A robot's lower arm is a fork; this is the removable cheek, on the side where the cables climb. Origin at the shoulder axis on the cheek's inner face; x forward, z up, depth outward, in mm.
- Ball bearings, fitted from inside: 115 × 13 at the shoulder, 72 × 9 at the elbow (0, 305). They alone place the cheek. The shoulder's motor goes in through the first, and the cables enter the elbow through the second.
- The other cheek's motor box meets the inner face, with M6 threads at (−49, 79), (27, 79), (−40, 179) and (7, 179). Motor wires enter it near (−29, 130).
- The elbow housing turns 2 clear of the inner face. A dog on it, blended into its side with a 5 mm radius, reaches 16 deep, 60.5 to 75 from the elbow axis. Two urethane pads, 18 × 34, stop it at 218.5° and −62.5° (from forward, upward positive), at 66 radius. They swell to 21.4 under 8 kN.
- Cable cover: seated at depth 23, end radii 66 and 58; M4 screws at (0, −61.5), (56.6, 24), (34.5, 126), (34.5, 230), (0, 358.5), (−55.5, 230), (−58.2, 126) and (−60.9, 24).
- When the dog meets the pad at −62.5°, the rolled forearm needs the inner face's front edge cut back to x = 33, 8 deep, from z = 206 to 222.
- On the outer side, M4 screws hold two tie saddles for the cables at (8, 112) and (8, 136), and an earth ring at (−24, 200).
- 450 a year.

The cheek is a 23 mm thick plate with two precise bores and a stop that takes 8 kN. I cast it in sand from A356, aged to T6, and mill both faces.

The outer side is hollowed into a tray for the cables, with a floor 10 mm thick and a 5 mm rim that grows into bosses for the cover's screws. Behind the stop pads the metal stays at full thickness.

The bearing seats are 0.5 mm deeper than the bearings, so neither is squeezed sideways when the fork closes. The M6 screws pass through 6.6 mm holes and clamp without pulling the bores out of line.

The pad pockets are 23 mm wide, which leaves room for the swollen pad, and 19.5 mm deep. An 8 mm end mill cuts them from the inner face. The swollen pad stands 1.9 mm out of that face, into the 2 mm gap before the elbow housing, with only 0.1 mm to spare. A 38 × 66 mm window lets the motor's wires through.

The part in CadQuery (millimetres):

```python
"""Cable cheek. The origin is on the shoulder axis in the middle of the fork: the inner face lies at y = -54, and depth runs toward -y."""

from math import acos, atan2, cos, degrees, dist, radians, sin, sqrt, tan
import cadquery as cq

ARM_LENGTH = 305
ELBOW = (0, ARM_LENGTH)
CENTRE = (0, 0)
DRAFT, POCKET_DRAFT, STOCK = 1.2, 1.5, 2
LEAD_IN = 0.5
FLOAT = 0.5
DRILL_POINT = 140
PITCH = {3: 0.5, 4: 0.7, 5: 0.8, 6: 1, 8: 1.25, 10: 1.5}
TAP_DRILL = {3: 2.5, 4: 3.3, 5: 4.2, 6: 5, 8: 6.8, 10: 8.5}
CLEAR = {3: 3.4, 4: 4.5, 5: 5.5, 6: 6.6, 8: 9}
BEARINGS = {"6811": (55, 72, 9), "6818": (90, 115, 13)}
STOPS = {"shoulder": (-46, 151), "elbow": (-190.5, 58.5)}
PAD_LENGTH = 34
PAD_POCKET, POCKET_MILL = 23, 8
ARM_FOOT_R, ARM_HEAD_R, ARM_FRONT, ARM_BLEND = 66, 58, 39, 60
CHEEK_IN = 54
CHEEK_OUT = 77
ARM_SCREW_INSET = 4.5
ARM_SCREW_HEIGHTS = (24, 126, 230)
BOX_SCREWS = [(-49, 79), (27, 79), (-40, 179), (7, 179)]
FOREARM_RELIEF, RELIEF_DEPTH = ((ARM_FRONT + 4, 206), (ARM_FRONT + 4, 222)), 8  # for the rolled forearm at the elbow's stop
CHEEK_SEAT = 62
CHEEK_WINDOW, CHEEK_TIES = ((-29, 130), (38, 66)), [(8, 112), (8, 136)]
CHEEK_EARTH, CHEEK_EARTH_SEAT = (-24, 200), -68
PAD_APPROACH, PAD_DEPTH, DOG_WAYS, PAD_BACKING = 20, 19.5, (196, -41), [((60, 78), (-54, 249)), ((100, 56), (10, 242))]
HEAD_BEVEL = 2.5  # on the cable cheek's inner edge, for the root of the elbow's dog
ELBOW_DOG_ANGLES = (-4, 28)
ELBOW_PAD_R = 66


def sheet(level, at=CENTRE):
    """A workplane across the cheek: x runs along X, y along Z, and it faces -y."""
    return cq.Workplane("XZ", origin=(at[0], level, at[1]))


def polar(r, angle, at=CENTRE):
    return at[0] + r * cos(radians(angle)), at[1] + r * sin(radians(angle))


def oblong(size, at=CENTRE, corner=0):
    face = cq.Face.makeFromWires(cq.Workplane(origin=(at[0], at[1], 0)).rect(*size).val())
    return face.fillet2D(corner, face.Vertices()) if corner else face


def disc(d, at=CENTRE):
    return cq.Face.makeFromWires(cq.Workplane(origin=(at[0], at[1], 0)).circle(d / 2).val())


def prism(face, start, end, draft):
    """A face extruded from one level to another; draft narrows it on the way."""
    placed = face.moved(cq.Location(sheet(start).plane))
    return cq.Solid.extrudeLinear(placed, cq.Vector(0, end - start, 0), draft)


def between(first, last, start, end):
    """A solid with straight walls from an outline at one level to an outline at another."""
    wires = [wire.moved(cq.Location(sheet(level).plane)) for wire, level in ((first, start), (last, end))]
    return cq.Solid.makeLoft(wires, True)


def spun(points, at, level, out):
    """An outline of (radius, height) revolved about an axis along Y; out says which way the height runs."""
    plane = cq.Plane((at[0], level, at[1]), (1, 0, 0), (0, 0, out))
    return cq.Workplane(plane).polyline(points).close().revolve(360, (0, 0), (0, 1))


SHOULDER_TRUNNION = -CHEEK_IN - BEARINGS["6818"][2]


def arm_outline(inset=0):
    """Two round ends, a straight back and a waisted front."""
    foot, head, front, blend = ARM_FOOT_R - inset, ARM_HEAD_R - inset, ARM_FRONT - inset, ARM_BLEND + inset
    back = 180 - degrees(atan2(ARM_FOOT_R - ARM_HEAD_R, sqrt(ARM_LENGTH**2 - (ARM_FOOT_R - ARM_HEAD_R) ** 2)))
    low, high = (degrees(acos((ARM_FRONT + ARM_BLEND) / (r + ARM_BLEND))) for r in (ARM_FOOT_R, ARM_HEAD_R))
    below, above = polar(ARM_FOOT_R + ARM_BLEND, low), polar(ARM_HEAD_R + ARM_BLEND, -high, ELBOW)
    return (
        cq.Workplane()
        .moveTo(*polar(foot, back))
        .threePointArc((0, -foot), polar(foot, low))
        .threePointArc(polar(blend, 180 + low / 2, below), (front, below[1]))
        .lineTo(front, above[1])
        .threePointArc(polar(blend, 180 - high / 2, above), polar(head, -high, ELBOW))
        .threePointArc(polar(head, 90, ELBOW), polar(head, back, ELBOW))
        .close()
        .val()
    )


def arm_cover_screws():
    """Each screw's place, and the angle at which its notch opens."""
    foot = ARM_FOOT_R - ARM_SCREW_INSET
    low = 90 - degrees(acos(ARM_SCREW_HEIGHTS[0] / foot))
    back = [((z * (ARM_FOOT_R - ARM_HEAD_R) / ARM_LENGTH - foot, z), 180) for z in ARM_SCREW_HEIGHTS]
    front = [((ARM_FRONT - ARM_SCREW_INSET, z), 0) for z in ARM_SCREW_HEIGHTS[1:]]
    return [((0, -foot), -90), (polar(foot, low), low), *front, (polar(ARM_HEAD_R - ARM_SCREW_INSET, 90, ELBOW), 90), *back[::-1]]


def notch(point, angle, width):
    """The boss round a cover screw, open toward the arm's edge."""
    x, y = polar(6, angle, point)
    return cq.Face.makeFromWires(cq.Workplane(origin=(x, y, 0)).slot2D(12 + width, width, angle).val())


def tray_outlines(inset=0):
    """The tray's lower and upper pocket, less the bosses that stand in from their wall."""
    pocket = cq.Face.makeFromWires(arm_outline(5 + inset)).cut(oblong((160, 140 + 2 * inset), (0, -6))).Faces()[0]
    pocket = pocket.fillet2D(4 - inset, sorted(pocket.Vertices(), key=lambda v: v.Center().y)[:2])

    notches = [notch(point, angle, 11 + 2 * inset) for point, angle in arm_cover_screws()]
    backing = [oblong((w + 2 * inset, h + 2 * inset), at, 12 + inset) for (w, h), at in PAD_BACKING]
    bosses = backing[0].fuse(*backing[1:], *notches)

    smooth = [v.toTuple() for v in pocket.Vertices() + bosses.Vertices()]
    faces = [
        face.fillet2D(3 - inset, [v for v in face.Vertices() if min(dist(v.toTuple(), p) for p in smooth) > 0.01])
        for face in pocket.cut(bosses).Faces()
    ]
    return [face.outerWire() for face in sorted(faces, key=lambda f: f.Center().y)]


ARM_SCREWS = [point for point, _ in arm_cover_screws()]
ELBOW_TRUNNION = -CHEEK_IN - BEARINGS["6811"][2]
DOG_ENDS = [face - stop for face, stop in zip(ELBOW_DOG_ANGLES[::-1], STOPS["elbow"])]
ELBOW_PADS = [(polar(ELBOW_PAD_R, angle, ELBOW), angle + push) for angle, push in zip(DOG_ENDS, (90, -90))]


def cable_cheek_form():
    joint, face, floor = STOCK - CHEEK_IN, -CHEEK_OUT - STOCK, -CHEEK_SEAT - STOCK
    narrowed = arm_outline((joint - face) * tan(radians(DRAFT)))
    form = cq.Workplane(obj=between(arm_outline(), narrowed, joint, face))
    for mouth, bottom in zip(tray_outlines(), tray_outlines((floor - face) * tan(radians(POCKET_DRAFT)))):
        form = form.cut(between(mouth, bottom, face, floor))
    return (
        form.cut(prism(oblong((72, 50), (-11, 50), 4), face, SHOULDER_TRUNNION - 4, POCKET_DRAFT))
        .cut(prism(disc(105), face, joint, POCKET_DRAFT))
        .union(prism(disc(80, ELBOW), floor, ELBOW_TRUNNION - 4, DRAFT))
        .union(prism(disc(14, CHEEK_EARTH), floor, CHEEK_EARTH_SEAT - STOCK, DRAFT))
        .cut(prism(disc(66, ELBOW), ELBOW_TRUNNION - 4, joint, POCKET_DRAFT))
        .cut(prism(oblong(CHEEK_WINDOW[1], CHEEK_WINDOW[0], 8), floor, joint, POCKET_DRAFT))
    )


# joint face and cover face
cheek = cable_cheek_form().intersect(sheet(-CHEEK_IN, (0, 150)).rect(140, 440).extrude(CHEEK_OUT - CHEEK_IN))

# cover screws
drill, depth = TAP_DRILL[4], 9.2
deep = depth + 3 * PITCH[4]
tip = deep + drill / 2 / tan(radians(DRILL_POINT / 2))
for place in ARM_SCREWS:
    section = [(0, 1), (2, 1), (2, -depth), (drill / 2, -depth), (drill / 2, -deep), (0, -tip)]
    cheek = cheek.cut(spun(section, place, -CHEEK_OUT, -1))

# seats for the screws, the tie saddles and the earth, then their holes
cheek = (
    cheek.cut(sheet(-CHEEK_SEAT).pushPoints(BOX_SCREWS).circle(12 / 2).extrude(CHEEK_OUT - CHEEK_SEAT + 1))
    .cut(sheet(-CHEEK_SEAT).pushPoints(CHEEK_TIES).circle(20 / 2).extrude(STOCK + 1))
    .cut(sheet(CHEEK_EARTH_SEAT, CHEEK_EARTH).circle(20 / 2).extrude(STOCK + 1))
    .cut(sheet(-CHEEK_IN, CHEEK_EARTH).circle(4 / 2).extrude(-CHEEK_IN - CHEEK_EARTH_SEAT + 1))
    .cut(sheet(-CHEEK_IN).pushPoints(CHEEK_TIES).circle(4 / 2).extrude(CHEEK_SEAT - CHEEK_IN + 1))
    .cut(sheet(-CHEEK_IN).pushPoints(BOX_SCREWS).circle(CLEAR[6] / 2).extrude(9))
)

# shoulder bearing and elbow bearing
for name, place in (("6818", CENTRE), ("6811", ELBOW)):
    r, depth = BEARINGS[name][1] / 2, BEARINGS[name][2] + FLOAT
    section = [(0, 1), (r + LEAD_IN, 1), (r + LEAD_IN, 0), (r, -LEAD_IN), (r, -depth), (0, -depth)]
    cheek = cheek.cut(spun(section, place, -CHEEK_IN, 1))

# pad pockets
for start, push in ELBOW_PADS:
    cheek = cheek.cut(
        sheet(-CHEEK_IN, polar((PAD_LENGTH - PAD_APPROACH) / 2, push, start))
        .sketch()
        .rect(PAD_APPROACH + PAD_LENGTH, PAD_POCKET, push)
        .vertices()
        .fillet(POCKET_MILL / 2)
        .finalize()
        .extrude(PAD_DEPTH)
    )

# dog's way
for angle in DOG_WAYS:
    place = polar(ARM_HEAD_R - 0.5 + POCKET_MILL / 2, angle, ELBOW)
    cheek = cheek.cut(sheet(-CHEEK_IN, place).slot2D(20 + POCKET_MILL, POCKET_MILL, angle + 90).extrude(PAD_DEPTH))

# bevel for the dog's root: falls at 45 degrees outward from a diameter, along an arc
first, last = sorted(DOG_ENDS)
r, depth = ARM_HEAD_R - HEAD_BEVEL, HEAD_BEVEL + 1
across, along = polar(1, first)
cheek = cheek.cut(
    cq.Workplane(cq.Plane((ELBOW[0], -CHEEK_IN, ELBOW[1]), (across, 0, along), (-along, 0, across)))
    .polyline([(r - 1, 1), (r + depth, -depth), (r + 2 * depth + 1, 1)])
    .close()
    .revolve(last - first, (0, 0), (0, -1))
)

# forearm relief
(x, low), (_, high) = FOREARM_RELIEF
cheek = cheek.cut(sheet(-CHEEK_IN, (x, (low + high) / 2)).slot2D(high - low + 20, 20, 90).extrude(RELIEF_DEPTH))

result = cheek
```
